- Four of these hold a robot arm's mounting plate over its pedestal's foot plate. The gap between the plates is 649.5 mm.
- The posts' axes are 130 and 144 mm apart. Both plates are mild steel, and the joints are permanent.
- Load on the four together: 400 N m of tilting and 230 N sideways, for a moment. Sway must stay under 0.2 mm, as the arm carries a camera.
- Electronics trays are screwed to the two rear posts with M5 screws, 205 and 561 mm above the foot plate. The trays' ears lie 21 mm behind the posts' axes, and no spanner can hold a nut there.
- Yearly need: 600.

Sway decides the section. Square tube of 40 × 2.5 mm, fixed at both ends, gives 230 × 649.5³ / (4 × 12 × 210,000 × 82,200) = 0.08 mm. The loads also stretch the posts on one side and shorten those on the other. Across the 130 mm, with 359 mm² of steel in each post, that adds (400,000 × 649.5² / 2 + 230 × 649.5³ / 3) / (210,000 × 4 × 359 × 65²) = 0.08 mm. The sway is 0.16 mm in all, under the 0.2 mm allowed. Strength is no issue: tilting across the 194 mm diagonal puts 400/0.194 = 2.06 kN on a post, or 6 MPa, and the sideways load adds 5 MPa of bending.

The tube is S235, sawn square to 649.5 mm and welded between the plates. Its flat faces make drilling and screwing simple, which a round tube wouldn't.

One face has two Ø7 holes at 205 and 561 mm, through one wall only. They take M5 blind rivet nuts, set from outside, since no spanner reaches behind the wall. The face is 20 mm from the axis, so the nuts' 1 mm heads just fill the gap to the ears. All four posts are drilled alike, so there is one part to stock.

The part in FreeCAD (millimetres):

```python
"""Frame post."""

import FreeCAD as App
import Part
from FreeCAD import Vector

CASTOR_H = 75
LEG_T = 10
LEG_TOP = CASTOR_H + LEG_T
BALLAST_T = 12
FRAME_FOOT_T = 10
POST_W = 40
POST_WALL = 2.5
TOP_T = 15
TOP_Z = 771.5
FRAME_Z = LEG_TOP + BALLAST_T
POST_Z = FRAME_Z + FRAME_FOOT_T
TRAY_LOW = 290
TRAY_SCREWS = (22, 378)
RIVET_HOLE = 7

POST_L = TOP_Z - TOP_T - POST_Z
POST_HOLES = [TRAY_LOW + z - POST_Z for z in TRAY_SCREWS]


def rounded_bar(width, radius):
    """A square bar of the post's length on the z axis, with its long edges rounded."""
    bar = Part.makeBox(width, width, POST_L, Vector(-width / 2, -width / 2, 0))
    return bar.makeFillet(radius, [e for e in bar.Edges if e.BoundBox.ZLength > POST_L / 2])


post = rounded_bar(POST_W, 2 * POST_WALL).cut(rounded_bar(POST_W - 2 * POST_WALL, POST_WALL))
for z in POST_HOLES:  # rivet nuts in the rear posts; the front ones are drilled alike
    post = post.cut(Part.makeCylinder(RIVET_HOLE / 2, POST_WALL + 2, Vector(-POST_W / 2 - 1, 0, z), Vector(1, 0, 0)))

result = post
Part.show(result)
```
